Design the piece that keeps a rubber flow flap in place inside the inlet of an air-line lubricator, while up to 400 l/min of free air at 0.6 MPa passes through it. The flap's rim, 9.3 mm outside, 6.5 mm inside and 1.5 mm thick, lies on a shoulder in the die-cast aluminium body and must stay squeezed by 10 to 20%; from that shoulder a 9.5 mm bore runs 8.3 mm outwards to the flat floor of a 10.9 mm port, whose pipe thread begins at 10.5 mm. A 1.5 mm hole in the port's wall, centred 9.1 mm from the shoulder, feeds air to the oil bowl and must stay at least half open; the yearly need is 200,000, for indoor use at 5 to 50 °C.

The rim's squeeze should come from a fixed length, because pressing force varies from piece to piece. So this is a sleeve with a flange that lands on the port's floor. The sleeve is 7.0 mm long in an 8.3 mm bore, which leaves 1.3 mm for the 1.5 mm rim, a squeeze of 13%.

It is turned from aluminium 6061-T6. The body is aluminium too, so the press fit of 0.04 mm hardly changes between 5 and 50 °C, and it doesn't creep loose as a plastic sleeve could. The first 0.8 mm tapers to 9.1 mm, so that it enters the bore straight. The 6.5 mm hole matches the flap's, so the air meets no step between them.

The flange is only 0.7 mm thick. It ends 9.0 mm from the shoulder and leaves just over half of the air hole open; at 1.6 mm it would cover the hole. Its 10.6 mm diameter clears the port's wall.

The part in OpenSCAD (millimetres):

```openscad
// Flap holder. Pressed in until its flange lands on the inlet's floor, which sets the squeeze of the flap's rim.
// Heights count outwards from the sleeve's inner end, which sits 1.3 mm from the body's shoulder.

$fn = 96;

HALF = 20.5;
PORT_DEPTH = 12.2;
FLAP_D = 9.5;
THROAT_D = 6.5;
SQUEEZE = 0.2;
TIGHT = 0.04;  // interference of press fits
FLAP_RIM = 1.5;
HOLDER_FLANGE = 10.6;
HOLDER_FLANGE_T = 0.7;
HOLDER_L = HALF - PORT_DEPTH - (FLAP_RIM - SQUEEZE);

// Revolves an outline of [diameter, height] about the z axis.
module spin(corners) {
    rotate_extrude()
        polygon([for (c = corners) [c[0] / 2, c[1]]]);
}

HOLDER_OUTLINE = [
    [FLAP_D - 0.4, 0],
    [FLAP_D + TIGHT, 0.8],
    [FLAP_D + TIGHT, HOLDER_L],
    [HOLDER_FLANGE, HOLDER_L],
    [HOLDER_FLANGE, HOLDER_L + HOLDER_FLANGE_T]
];

module holder() {
    spin(concat([[THROAT_D, 0]], HOLDER_OUTLINE, [[THROAT_D, HOLDER_L + HOLDER_FLANGE_T]]));
}

holder();
```
